A caravan window's stay is a rod that slides in a tube and is clamped by a hand knob. This part sits at the tube's upper end and does the clamping. Datum: where the knob's axis crosses the rod's axis.

- Rod: 8.5 mm, sliding.
- Tube: 12 mm outside, 10.4 mm inside, its end 7 mm below the datum.
- On the rod's lower end a 10.1 mm plug must be stopped level with the tube's end, with a 335 N pull.
- Knob bolt: M5, in a steel hexagon nut, 8 mm across flats, 6.8 to 11.5 mm from the rod's axis. Clamping force about 1,000 N.
- The bolt presses a metal shoe, 7 mm wide and 6.5 mm along the rod, lying 2.9 to 6.5 mm from the axis. It must not turn or drop out.
- Room: a wall bracket 9.7 mm from the axis opposite the knob, and 12.5 mm above the datum. The knob comes within 15.5 mm of the axis.

Outdoor use; 10,000 a year.

Socket, guide, nut housing and stop all meet here, so I mould them as one piece in PA6-GF30 round the steel nut.

The body is 18 mm in diameter, which leaves 0.7 mm to the wall bracket, and runs from 21 mm below the datum to 8 mm above. The tube is bonded into a socket 14 mm deep and butts on a shoulder. The plug stops on the same shoulder. Its 335 N then shears the bond at 335 / (π × 12 × 14) = 0.6 MPa. Above, an 8.8 mm bore guides the rod for 15 mm.

A 13.5 mm boss holds the nut, with about 2 mm of nylon beyond its corners and 2.5 mm outside it. The 1,000 N reaction shears that end wall at about 15 MPa.

The shoe drops into a slot from the side. The slot's walls keep it from turning, and the rod, once in, keeps it there.

The part in FreeCAD (millimetres):

```python
"""Collar. The origin is the datum; the rod runs along Y, with +Y up, and the knob is toward -X."""

import math

import FreeCAD as App
import Part
from FreeCAD import Vector

DRAFT = 1
TUBE_D = 12
ROD_D = 8.5
SLIDE_PLAY = 0.3
COLLAR_D, COLLAR_UP, COLLAR_DOWN, COLLAR_R = 18, 8, 21, 3
COLLAR_SEAT, BOND = 14, 0.05  # the tube is bonded into a socket and butts on its shoulder
BOSS_D = 13.5
BOSS_L = 14
BOLT_D = 5
HEX_AF = 8
NUT_H = 4.7
SHOE_TIP = 2.9
NUT_AT = 6.8
SHOE_L, SHOE_W = 6.5, 7  # too wide to enter its slot crosswise

X, Y, Z = Vector(1, 0, 0), Vector(0, 1, 0), Vector(0, 0, 1)


def prism(points, direction):
    return Part.Face(Part.makePolygon(points + [points[0]])).extrude(direction)


def nut_in_collar():
    radius = HEX_AF / 2 / math.cos(math.pi / 6)
    corners = [
        Vector(-NUT_AT, radius * math.cos(i * math.pi / 3), radius * math.sin(i * math.pi / 3))
        for i in range(6)
    ]
    return prism(corners, X * -NUT_H)


def shoe_slot():
    """Open toward -Z. It keeps the shoe from turning, and the rod in the shoe's saddle keeps it in."""
    top = (SHOE_W + SLIDE_PLAY) / 2
    bottom = top - COLLAR_D
    # the drafted walls have their nominal size at z = SHOE_W / 2
    slope = math.tan(math.radians(0.6 * DRAFT))
    grow_top, grow_bottom = (SHOE_W / 2 - top) * slope, (SHOE_W / 2 - bottom) * slope
    half, tip = (SHOE_L + SLIDE_PLAY) / 2, 0.2 - SHOE_TIP
    across = prism(
        [
            Vector(0, -half - grow_top, top),
            Vector(0, half + grow_top, top),
            Vector(0, half + grow_bottom, bottom),
            Vector(0, -half - grow_bottom, bottom),
        ],
        X * -NUT_AT,
    )
    along = prism(
        [
            Vector(-NUT_AT, -SHOE_L, top),
            Vector(tip + grow_top, -SHOE_L, top),
            Vector(tip + grow_bottom, -SHOE_L, bottom),
            Vector(-NUT_AT, -SHOE_L, bottom),
        ],
        Y * (2 * SHOE_L),
    )
    return across.common(along)


seat_top, socket, guide = COLLAR_SEAT - COLLAR_DOWN, TUBE_D / 2 + BOND, (ROD_D + SLIDE_PLAY) / 2

profile = Part.Wire([
    Part.makeLine(Vector(0, -COLLAR_DOWN, 0), Vector(COLLAR_D / 2 - 0.8, -COLLAR_DOWN, 0)),
    Part.makeCircle(0.8, Vector(COLLAR_D / 2 - 0.8, -COLLAR_DOWN + 0.8, 0), Z, 270, 360),
    Part.makeLine(
        Vector(COLLAR_D / 2, -COLLAR_DOWN + 0.8, 0), Vector(COLLAR_D / 2, COLLAR_UP - COLLAR_R, 0)
    ),
    Part.makeCircle(
        COLLAR_R, Vector(COLLAR_D / 2 - COLLAR_R, COLLAR_UP - COLLAR_R, 0), Z, 0, 90
    ),
    Part.makeLine(Vector(COLLAR_D / 2 - COLLAR_R, COLLAR_UP, 0), Vector(0, COLLAR_UP, 0)),
    Part.makeLine(Vector(0, COLLAR_UP, 0), Vector(0, -COLLAR_DOWN, 0)),
])
collar = Part.Face(profile).revolve(Vector(0, 0, 0), Y, 360)
# turned to put the seam of the cylinder on the plane of symmetry
boss = Part.makeCylinder(BOSS_D / 2, BOSS_L, Vector(0, 0, 0), -X).rotated(Vector(0, 0, 0), X, 90)
collar = collar.fuse(boss)
collar = collar.makeFillet(
    0.8, [edge for edge in collar.Edges if isinstance(edge.Curve, Part.BSplineCurve)]
)

tube_socket = Part.makeCone(socket + 0.15, socket, COLLAR_SEAT, Vector(0, -COLLAR_DOWN, 0), Y)
rod_guide = Part.makeCylinder(guide, COLLAR_UP - seat_top, Vector(0, seat_top, 0), Y)
bore = tube_socket.fuse(rod_guide)
bolt_entry = Part.makeCylinder(
    (BOLT_D + SLIDE_PLAY) / 2, BOSS_L, Vector(-NUT_AT - NUT_H, 0, 0), -X
)
bolt_hole = Part.makeCylinder(BOLT_D / 2, BOSS_L, Vector(0, 0, 0), -X)

result = (
    collar.cut(bore)
    .cut(bolt_entry)
    .cut(bolt_hole)
    .cut(nut_in_collar())  # the nut is moulded in
    .cut(shoe_slot())
)
Part.show(result)
```
